In a dial gauge's movement, two identical gears each mesh with the pinion that carries the long hand. Axial distances are from the gear's rear face.
- Ratio 10:1 with a steel pinion of 10 teeth: module 0.3, 20°, profile shift +0.4, 16.5 mm between centres. The pinion's teeth reach from −0.1 to 0.7 mm.
- Fixed on a steel arbor with a 2.22 mm seat, 1.5 mm long, against a shoulder.
- A plate lies 0.3 mm behind. In front, another gear's hub crosses the teeth at 0.9 mm, and its web crosses the rest at 1.9 mm.
- Steady tooth force is below 0.1 N, but a released spindle can spin the gear to 30 turns a second and stop it at once. It must be light.
- Clean, dry, hardly any oil.
- 6,000 a year.

A 10:1 ratio on a 10-tooth pinion means 100 teeth. The pinion's +0.4 shift is matched by −0.4 here, which keeps the centres at 16.5 mm and makes the wheel 30.4 mm across.

With such small tooth forces, mass decides the shape. The web is only 0.5 mm thick. It lies inside the pinion's 0.8 mm width and passes 0.4 mm under the neighbour's hub. Five 9 mm holes take out 1.35 g of about 3.1 g. They leave a rim of 1.2 mm below the teeth and arms of 1.3 mm.

A 0.5 mm web would not sit square on an arbor, so a 5 mm hub makes the bore 1.5 mm long. The bore is 2.2 mm, a press fit 0.02 mm tight.

Free-cutting brass C360 runs against steel with little oil. The blank is turned from bar, drilled and hobbed; bore and tooth tips are cut in one chucking so that the teeth run true.

CAD program (FreeCAD, mm):

```python
"""Wheel."""

import FreeCAD as App
import Part
from FreeCAD import Vector
from math import acos, cos, degrees, pi, radians, sin, tan


def polar(r, angle):
    return Vector(r * cos(radians(angle)), r * sin(radians(angle)), 0)


def tip_d(teeth):
    count, shift = teeth
    return MODULE * (count + 2 + 2 * shift)


MODULE, PRESSURE, BACKLASH = 0.3, 20, 0.015  # backlash: off each tooth
WHEEL = (100, -0.4)
WHEEL_T = 1.5
WEB_T = 0.5
WHEEL_HUB_D = 5
WHEEL_BORE = 2.2
CROSSINGS, CROSSING_D, CROSSING_R = 5, 9, 8.8


def rod(d, z0, z1):
    """A cylinder on the z axis of the part that is being built."""
    return Part.makeCylinder(d / 2, z1 - z0, Vector(0, 0, z0))


def gear(teeth):
    """Involute outline with a tooth on +x."""
    count, shift = teeth
    pitch = MODULE * count / 2
    base, tip = pitch * cos(radians(PRESSURE)), tip_d(teeth) / 2
    root = tip - 2.25 * MODULE
    thickness = MODULE * (pi / 2 + 2 * shift * tan(radians(PRESSURE))) - BACKLASH

    def involute(r):
        return tan(acos(base / r)) - acos(base / r)

    middle = (root + tip) / 2
    foot, flank, crest = [
        degrees(thickness / 2 / pitch + involute(pitch) - involute(r)) for r in (root, middle, tip)
    ]
    step = 360 / count

    outline = []
    for i in range(count):
        a = step * i
        outline += [
            Part.Arc(polar(root, a - foot), polar(middle, a - flank), polar(tip, a - crest)),
            Part.Arc(polar(tip, a - crest), polar(tip, a), polar(tip, a + crest)),
            Part.Arc(polar(tip, a + crest), polar(middle, a + flank), polar(root, a + foot)),
            Part.Arc(
                polar(root, a + foot), polar(root, a + step / 2), polar(root, a + step - foot)
            ),
        ]
    return Part.Wire([arc.toShape() for arc in outline])


# thin and crossed out, to keep the train light
crossings = [
    Part.makeCylinder(CROSSING_D / 2, WEB_T, polar(CROSSING_R, 360 / CROSSINGS * i))
    for i in range(CROSSINGS)
]
disc = (
    Part.Face(gear(WHEEL))
    .extrude(Vector(0, 0, WEB_T))
    .cut(crossings)
    .fuse(rod(WHEEL_HUB_D, WEB_T, WHEEL_T))
    .cut(rod(WHEEL_BORE, 0, WHEEL_T))
)

result = disc
Part.show(result)
```
